Three heavy-duty sockets, for motor power, encoders and tool, need a panel on the connector box of a robot. The box's rim, measured from the panel's centre, runs to ±125 mm across and ±87 mm up. It has M5 threads at ±115 and ±77 mm, and its corners are rounded to 10 mm. A second panel starts right at the left edge. Each socket has a body of 34 × 64 mm that passes through, a flange of 43 × 93 mm, and four M4 screws on 32 × 83 mm. The plugs are 43 mm wide, and each must come off without its neighbours. Nobody can hold a nut behind the panel once it is closed. It sees hose water and the weight of three cables. Quantity: 400 a year.

No nuts can be held behind, so the panel itself must carry the M4 threads. That sets its thickness: 4 mm gives 4 / 0.7 = 5.7 turns. I laser cut it from S235 plate, tap the twelve holes, plug them and powder coat it. Powder would clog the M4 threads, and they must stay bare because the sockets' screws also earth the panel.

It is 249 × 174 mm, 1 mm narrower than its place, so that it can't foul the panel beside it. The sockets stand upright in a row at a pitch of 55 mm, which leaves 12 mm between plugs. The row sits 22 mm below the centre. Each cutout is 35 × 65 mm, half a millimetre clear of the body all round, and the socket's flange covers it. Four 5.5 mm holes take the rim's screws.

CAD program (CadQuery, mm):

```python
"""Socket plate."""

import cadquery as cq

CLEAR = {3: 3.4, 4: 4.5, 5: 5.5, 6: 6.6, 8: 9, 10: 11, 12: 13.5, 16: 17.5, 20: 22}


def corners(a, b):
    return [(a / 2, b / 2), (-a / 2, b / 2), (-a / 2, -b / 2), (a / 2, -b / 2)]


BOX_SPAN = (-190, 230)
BOX_SPLIT = -20
BOX_HEIGHT = 174
BOX_SHEET = 4
SOCKET_PLATE = BOX_SPAN[1] - BOX_SPLIT
PLATE_INSET = 20
SOCKETS, SOCKET_CUTOUT, SOCKET_SCREWS = [(-62, -22), (-7, -22), (48, -22)], (35, 65), corners(32, 83)  # heavy-duty size 10B


def box_plate(width):
    return (
        cq.Workplane("XY")
        .rect(width - 1, BOX_HEIGHT)
        .extrude(BOX_SHEET)
        .edges("|Z")
        .fillet(10)
        .faces(">Z")
        .workplane(origin=(0, 0, BOX_SHEET))
        .pushPoints(corners(width - PLATE_INSET, BOX_HEIGHT - PLATE_INSET))
        .hole(CLEAR[5])
    )


SOCKET_THREADS = [(x + u, y + v) for x, y in SOCKETS for u, v in SOCKET_SCREWS]

cutouts = (
    cq.Workplane("XY")
    .pushPoints(SOCKETS)
    .rect(*SOCKET_CUTOUT)
    .extrude(BOX_SHEET)
    .edges("|Z")
    .fillet(2)
)

plate = (
    box_plate(SOCKET_PLATE)
    .cut(cutouts)
    .faces(">Z")
    .workplane(origin=(0, 0, BOX_SHEET))
    .pushPoints(SOCKET_THREADS)
    .hole(4)
)

result = plate
```
